We need a soft stop for the return stroke of a small air cylinder, 8,000 a year. It sits in the closed end of a 20 mm bore.

Measure forward from the foot of its seat. The seat is 13 mm across and ends at the bore's floor, 1.8 mm ahead. Its first 1 mm is undercut to 14 mm.

The piston's flat rear face lands on the buffer, with up to 0.13 J. That face has a 9.2 mm countersink in its middle. It must come to rest at least 1 mm ahead of the floor, because air enters there from the side.

At 1.5 bar the air has to start the resting piston against 16 N. The buffer goes in from the open end of the bore and must stay put for life, at up to 80 °C.

Starting at 1.5 bar limits the diameter: 16 N needs 107 mm² of piston open to the air. A 13.3 mm pad leaves 314 − 139 = 175 mm², or 26 N.

Polyurethane of 92 Shore A takes the blows and can be pushed through the bore and snapped in. The pad is turned and parted off tube, whose bore gives the 5 mm hole.

It is 3 mm thick, so it stands 1.2 mm above the floor and can yield before metal meets metal. The piston touches it between 9.2 and 13.3 mm, on 73 mm². With a modulus near 27 MPa that makes about 660 N/mm, so 0.13 J presses it in by some 0.6 mm.

The body is 0.3 mm larger than its seat and grips it. Heat relaxes such a grip in polyurethane, so a barb holds as well: it widens from 13 to 13.8 mm over 0.8 mm and sits in the undercut. Its tapered end goes in first.

The model, in OpenSCAD:

```openscad
// Rear buffer.

$fn = 96;

PAD_SEAT_D = 13;
BUFFER_T = 3;
// rear buffer, snapped into the floor; the air reaches the piston all round it
PAD_GRIP = 0.3;
PAD_HOLE = 5;
// keeps it there once heat has relaxed its grip
PAD_BARB_D = 13.8;
PAD_BARB_HEIGHT = 0.8;
eps = 0.01;

module pad() {
    difference() {
        union() {
            translate([0, 0, PAD_BARB_HEIGHT - eps])
                cylinder(h = BUFFER_T - PAD_BARB_HEIGHT + eps, d = PAD_SEAT_D + PAD_GRIP);
            cylinder(h = PAD_BARB_HEIGHT, d1 = PAD_SEAT_D, d2 = PAD_BARB_D);
        }
        translate([0, 0, -eps])
            cylinder(h = BUFFER_T + 2 * eps, d = PAD_HOLE);
    }
}

pad();
```
